- Shows the angle of a rotary platform to the eye, in whole degrees; a fixed vernier beside it divides them.
- It turns with a bronze hub. Datum: the hub's seat, z = 0. A spigot of 160.7 mm centres the dial, and four M2.5 threads lie on 182 mm.
- The vernier's inner edge is at radius 104.5 mm and its face at z 2. The two scales must lie level and close together.
- A fixed housing reaches over the rim at z 3. Nothing may stand up into it.
- Air, baked at 150 °C; no load.
- Quantity: 60 a year.

A flat sheet is enough, so the dial is 2 mm 5052, engraved and cut in one laser program. Scale and bore then share one set-up and run true to each other. The finish is anodised.

The thickness brings its face level with the vernier and leaves 1 mm under the housing. Screw heads have to be sunk: an M2.5 countersink takes 1.35 mm of the 2.

The diameter of 208 mm leaves 0.5 mm to the vernier. There are 360 ticks, 0.4 mm wide. They are 5 mm long, with 7 mm at each ten and 10 mm at the fives between, so that the eye tells tens from fives. A ring of 68 small holes lies on the screw circle.

With ticks and holes alone, the four quarters would look alike, and the eye couldn't tell which of the 36 tens stands at the vernier. So the figures 0 to 350 are engraved too, one at each ten. They are 2.5 mm tall, in the 3.2 mm between the ticks of 7 mm and the countersinks, which leaves 0.35 mm on either side. They run clockwise, so that the reading grows as the platform turns counter-clockwise, seen from above. Their straight strokes are as wide as the ticks and need no font.

The bore is 161 mm, which leaves 0.3 mm of play on the spigot. Off centre by half of that, the scale would err by 0.08°, so the countersunk screws centre the dial, and their holes are drilled in a jig.

CAD program (FreeCAD, mm):

```python
"""Dial. A tick for each degree, a figure at each ten, and a hole at every fifth where no screw stands."""

import FreeCAD as App
import Part
from FreeCAD import Vector
from math import cos, radians, sin

DIAL_SCREW_D = 2.5  # thread diameter
CLEAR = {2: 2.4, 2.5: 2.9, 3: 3.4, 4: 4.5, 8: 8.4}
SUNK_HEAD = 2.24  # ISO 10642, times the thread diameter
DIAL_D = 208
DIAL_BORE = 161
DIAL_T = 2
DIAL_CIRCLE, DIAL_SCREWS, DIAL_HOLE_D, DIAL_HOLE_STEP = 182, 4, 2.5, 5
TICK_W = 0.4
TICK_DEEP = 0.3
TICK_L, TEN_TICK_L, FIVE_TICK_L = 5, 7, 10
DIGIT_W, DIGIT_H, DIGIT_STEP = 1.5, 2.5, 2.2
DIGIT_R = 95.4  # middle of the figures, halfway between the ticks at the tens and the countersinks
# a digit's seven strokes on a grid 1 wide and 2 high: left end, foot, width, height
STROKES = [(0, 2, 1, 0), (0, 1, 1, 0), (0, 0, 1, 0), (0, 1, 0, 1), (1, 1, 0, 1), (0, 0, 0, 1), (1, 0, 0, 1)]
DIGITS = ["023456", "46", "01245", "01246", "1346", "01236", "012356", "046", "0123456", "012346"]  # the strokes of 0 to 9
Z = Vector(0, 0, 1)


def polar(radius, angle, z=0):
    return Vector(radius * cos(radians(angle)), radius * sin(radians(angle)), z)


def tick(length, angle):
    corner = Vector(DIAL_D / 2 - length, -TICK_W / 2, DIAL_T - TICK_DEEP)
    return Part.makeBox(2 * length, TICK_W, 2 * TICK_DEEP, corner).rotated(Vector(), Z, angle)


def figure(number):
    """The digits of a figure, heads outward; the figures run clockwise."""
    across, up = DIGIT_W - TICK_W, (DIGIT_H - TICK_W) / 2
    digits = []
    for k, digit in enumerate(str(number)):
        left = (DIGIT_W + (len(str(number)) - 1) * DIGIT_STEP) / 2 - k * DIGIT_STEP
        strokes = []
        for start, foot, wide, tall in [STROKES[int(s)] for s in DIGITS[int(digit)]]:
            corner = Vector(DIGIT_R - DIGIT_H / 2 + foot * up, left - (start + wide) * across - TICK_W, DIAL_T - TICK_DEEP)
            strokes.append(Part.makeBox(tall * up + TICK_W, wide * across + TICK_W, 2 * TICK_DEEP, corner))
        digits.append(strokes[0].fuse(strokes[1:]).removeSplitter().rotated(Vector(), Z, -number))
    return digits


DIAL_TICKS = {angle: TICK_L if angle % 5 else FIVE_TICK_L if angle % 10 else TEN_TICK_L for angle in range(360)}
DIAL_HOLES = [angle for angle in range(0, 360, DIAL_HOLE_STEP) if angle % (360 / DIAL_SCREWS)]
SCREW_ANGLES = [i * 360 / DIAL_SCREWS for i in range(DIAL_SCREWS)]

# turned by half a degree, so that the seam of the rim lies between two ticks
dial = Part.makeCylinder(DIAL_D / 2, DIAL_T).rotated(Vector(), Z, 0.5)
dial = dial.cut(Part.makeCylinder(DIAL_BORE / 2, DIAL_T))

holes = [Part.makeCylinder(CLEAR[DIAL_SCREW_D] / 2, DIAL_T, polar(DIAL_CIRCLE / 2, angle)) for angle in SCREW_ANGLES]
holes += [Part.makeCylinder(DIAL_HOLE_D / 2, DIAL_T, polar(DIAL_CIRCLE / 2, angle)) for angle in DIAL_HOLES]
dial = dial.cut(holes)

# 90 degree countersinks: each cone is as high as its radius
sunk_r = SUNK_HEAD * DIAL_SCREW_D / 2
dial = dial.cut([Part.makeCone(0, sunk_r, sunk_r, polar(DIAL_CIRCLE / 2, angle, DIAL_T - sunk_r)) for angle in SCREW_ANGLES])

dial = dial.cut([tick(length, angle) for angle, length in DIAL_TICKS.items()])
dial = dial.cut([digit for number in range(0, 360, 10) for digit in figure(number)])

result = dial
Part.show(result)
```
